Design the plate that closes a delivery robot's base and carries its mast. Datum: centre axis, x across, front −y; 1,200 a year.

Below, posts are tapped M6 at (±68, −142) and (±160, 135), and M5 at (±228, 3) and (±228, 27). A camera bracket is screwed up at (±18, −190), M4, and its cable is tied near (−95, −130).

Above, two 20 × 40 uprights are tapped M5 at (±207.5, ±10). Their gussets, 120 wide, are screwed down at (±174, ±46), M5. A plastic well takes 3.9 screws from below at (±78, ±192) and stands on feet, 9.5 across, at (±70, ±158) and (±112, ±108).

Covers all round have inside radius 238.5 and are screwed up from below at (±88, ±211), M4. Cables pass in grommets for 20 mm holes at (±176, ±84).

A shove puts 59 Nm into the deck at each upright. Fitters need to reach the circuit boards underneath before the well goes on.

The uprights' moment sets the thickness. If only the gusset's 120 mm width works, less two 5 mm screw holes, 5 mm plate has a section modulus of 110 × 5² / 6 = 458 mm³. Then 59 Nm gives 129 MPa, against 235 MPa for S235. The same 5 mm gives the M4 and M5 screws a thread in the plate itself, so no loose nuts are needed.

The deck is a flat disc of 475 mm, 1 mm clear of the covers. Everything on it is a hole or a slot, so laser cutting makes the whole outline. Tapping and powder coating follow.

Gussets, camera and covers screw into tapped holes. Posts, uprights and well hold their screws' threads themselves, so they get clearance holes.

For the fitters there is an opening of 230 × 200 mm in the middle, with 30 mm corners. It stays clear of the well's feet. A pair of slots holds the camera cable's tie.

The model, in build123d:

```python
"""Top deck."""

from build123d import *

SIDES = (1, -1)
CLEAR = {3: 3.4, 4: 4.5, 5: 5.5, 6: 6.6}  # ISO 273 clearance holes


def corners(x, y, about=(0, 0)):
    return [(about[0] + i * x, about[1] + j * y) for i in SIDES for j in SIDES]


def mirrored(points):
    return [(s * x, y) for s in SIDES for x, y in points]


WELL_FEET = corners(78, 192)
COLLAR_SCREW = (88, 211)
PLATE_T = 5
DECK_R = 237.5
DECK_OPENING = (230, 200, 30)
SIDE_POST_AT = (228, 15)
SIDE_POST_PITCH = 24
SIDE_POST_SCREWS = mirrored([(SIDE_POST_AT[0], SIDE_POST_AT[1] + s * SIDE_POST_PITCH / 2) for s in SIDES])
DECK_POSTS = mirrored([(68, -142), (160, 135)])
UPRIGHT_X = 207.5
SLOT_PITCH = 20
GUSSET_FOOT = (174, 46)
GROMMET_HOLE_D = 20
DECK_GROMMETS = corners(176, 84)
DECK_TIE = (-95, -130, 105)
CAMERA_SCREW_X = 18
CAMERA_FOOT_Y = -190
UPRIGHT_SCREWS = corners(UPRIGHT_X, SLOT_PITCH / 2)
CAMERA_FEET = mirrored([(CAMERA_SCREW_X, CAMERA_FOOT_Y)])


def circles(*groups):
    """Holes for a sketch, in groups of (diameter, points)."""
    with BuildSketch() as holes:
        for d, points in groups:
            with Locations(*points):
                Circle(d / 2)
    return holes.sketch


def tie_slots(*ties):
    """Pairs of slots that leave a bridge for a cable tie."""
    with BuildSketch() as holes:
        with Locations(*[Location((x, y), angle) for x, y, angle in ties]):
            with GridLocations(0, 10, 1, 2):
                SlotOverall(8, 4)
    return holes.sketch


with BuildPart() as deck:
    with BuildSketch():
        Circle(DECK_R)
        RectangleRounded(*DECK_OPENING, mode=Mode.SUBTRACT)  # the boards are reached through it until the well goes on
        add(circles((CLEAR[6], DECK_POSTS), (CLEAR[5], SIDE_POST_SCREWS + UPRIGHT_SCREWS), (CLEAR[4], WELL_FEET), (GROMMET_HOLE_D, DECK_GROMMETS),
                    (5, corners(*GUSSET_FOOT)), (4, corners(*COLLAR_SCREW) + CAMERA_FEET)), mode=Mode.SUBTRACT)
        add(tie_slots(DECK_TIE), mode=Mode.SUBTRACT)
    extrude(amount=PLATE_T)

result = deck.part
```
